- Lowest stile tube on the front of a telescopic ladder; 100,000 a year.
- Datum: middle of the lowest rung's collar. z runs up, x toward the rung, y fore and aft.
- Lowest collar: nylon, 28 mm high. Its bore is 64 mm at the waist and opens to 66.4 mm from 8.5 mm above and below the middle. It must not slip under 1,500 N.
- Second collar, centred at z = 300: 64 mm bore, with a lip that rests on this tube's top at z = 311. Two 5.8 mm snap barbs sit at z = 304, on ±y. A 10 mm steel pin enters at z = 300 from +x and can load this tube with 1,500 N.
- Another tube slides inside on plastic guides 61.4 mm across, down to z = -117. It needs about 0.2 mm of play.
- A foot's steel plate meets the lower end at z = -190.
- Bending at z = 300: 115 Nm. Used in rain.

The hard part is holding the lowest collar while the bore stays free for the sliding tube, so no screw or peg can cross it. I swage two beads outward, at z = ±10, one each side of the collar's waist. Each stands 1.2 mm proud and is 8 mm wide with 2.5 mm flanks. One bead offers 246 mm² all round, so 1,500 N presses on the nylon with only 6 MPa.

The tube is drawn 6061-T6, 64 mm outside with a 1.2 mm wall. That gives a 61.6 mm bore and the 0.2 mm of play; drawing holds the bore closely enough for it. Bending is worst at z = 304, where the barb holes lie in the most strained fibres: 115 Nm / 3,206 mm³ = 36 MPa, and some 110 MPa at the holes' edges, against a yield of about 240 MPa. The pin bears with 1,500 / (10 × 1.2) = 125 MPa.

It is sawn to 501 mm, drilled in a jig, anodised against the wet, then swaged into its collar. Swaging stretches the beads by nearly 4% and crazes the film there, but bare 6061 stands rain. The pin hole is 10.2 mm, through one wall only. The two barb holes are 6 mm and leave 4 mm of metal to the top edge.

The part in CadQuery (millimetres):

```python
"""Front base tube. Two beads, swaged outward into the first rung's collar, carry that rung all round and leave the bore free for the next tube."""

import cadquery as cq

PITCH = 300
LEG = 205  # from the first rung down to all four soles
TUBE_D = 64
TUBE_WALL = 1.2
BEAD_H, BEAD_W, BEAD_FLANK = 1.2, 8, 2.5  # swaged into the first rung's collars
COLLAR_H = 28
LIP = 3
TAB_UP = 4
TAB_HOLE = 6
PIN_HOLE = 10.2
FOOT_SOLE = 13
FOOT_PLATE = 2
TUBE_TOP = COLLAR_H / 2 - LIP  # above its rung's middle
BEAD_UP = (COLLAR_H - BEAD_W) / 2
FRONT_LEG = LEG - FOOT_SOLE - FOOT_PLATE


def bead(r, z):
    """Four points of a bead about height z, upward."""
    return [(r, z - BEAD_W / 2), (r + BEAD_H, z - BEAD_W / 2 + BEAD_FLANK), (r + BEAD_H, z + BEAD_W / 2 - BEAD_FLANK), (r, z + BEAD_W / 2)]


def wall_line(r):
    return [(r, -FRONT_LEG), *bead(r, -BEAD_UP), *bead(r, BEAD_UP), (r, PITCH + TUBE_TOP)]


outside = wall_line(TUBE_D / 2)
inside = wall_line(TUBE_D / 2 - TUBE_WALL)

tube = cq.Workplane("XZ").polyline(outside + inside[::-1]).close().revolve(360, (0, 0, 0), (0, 1, 0))

# A latch collar needs one hole for its pin and two for its snap tabs.
pin_hole = cq.Workplane("YZ", origin=(0, 0, PITCH)).circle(PIN_HOLE / 2).extrude(TUBE_D)
tab_holes = cq.Workplane("XZ", origin=(0, 0, PITCH + TAB_UP)).circle(TAB_HOLE / 2).extrude(TUBE_D, both=True)

result = tube.cut(pin_hole).cut(tab_holes)
```
